- Closes the top of a two-bladed folding propeller, so that each blade's pivot is held at both ends.
- Datum: the top of the hub's bar, on the shaft's axis.
- The pivots stand 33 mm to each side. Each is a steel bush, 9.96 mm outside and 5.3 mm inside, rising to 9.7 mm.
- Blade, washers and spring fill the height up to 8.2 mm.
- An M5 bolt passes through each bush and clamps the stack.
- Between the blades a block on the hub, 32 x 12 mm, rises to 8.0 mm. It must take none of the clamping.
- Each blade pulls outward with 1.82 kN at 3,800 rpm; half of that comes to this part.
- It spins, so it must be light and symmetrical.
- 1,800 a year.

This part ties two bushes together against 910 N each. The pulls are opposite, so it is a plain tension strap, and a flat plate of 3 mm 6061 suits it. The outline is laser cut.

The bushes must locate in it, not the bolts, or the pull would bend the bolts' threads. Each hole therefore has a seat bored from below, 10 mm wide and 1.5 mm deep. Holes and seats are cut in one set-up, which keeps their spacing true. With the bushes bottomed in the seats, the underside sits at 8.2 mm, 0.2 clear of the hub's block.

The ends are 21 mm wide and leave 5.5 mm beyond each seat. Between them the plate narrows to 13 mm to save weight: 910 N on 39 mm² is 23 MPa, about the same as beside the seats, so no section is wasted.

The model, in build123d:

```python
"""Hub plate. Its origin lies on the shaft's axis in the plate's underside, 8.2 mm above the top of the hub's bar."""

from build123d import *

CLEAR = {2: 2.4, 2.5: 2.9, 3: 3.4, 4: 4.5, 5: 5.3}  # clearance holes
SIDES = (1, -1)
PIVOT_R = 33
PIVOT_HOLES = [(s * PIVOT_R, 0) for s in SIDES]
BUSH_SEAT_D = 10
BUSH_SEAT_DEPTH = 1.5
TOP_PLATE_T, TOP_PLATE_W, TOP_PLATE_WAIST = 3, 21, 13
UP = (Align.CENTER, Align.CENTER, Align.MIN)
CUT = Mode.SUBTRACT

with BuildPart() as part:
    with BuildSketch() as sketch:
        SlotCenterToCenter(2 * PIVOT_R, TOP_PLATE_W)
        with Locations([(0, s * (TOP_PLATE_WAIST + 16) / 2) for s in SIDES]):
            SlotOverall(44, 16, mode=CUT)
        fillet([v for v in sketch.vertices() if abs(v.X) < 25 and abs(v.Y) > TOP_PLATE_W / 2 - 0.1], 3)
    extrude(amount=TOP_PLATE_T)
    with Locations(PIVOT_HOLES):
        Hole(CLEAR[5] / 2)
        Cylinder(BUSH_SEAT_D / 2, BUSH_SEAT_DEPTH, align=UP, mode=CUT)

result = part.part
```
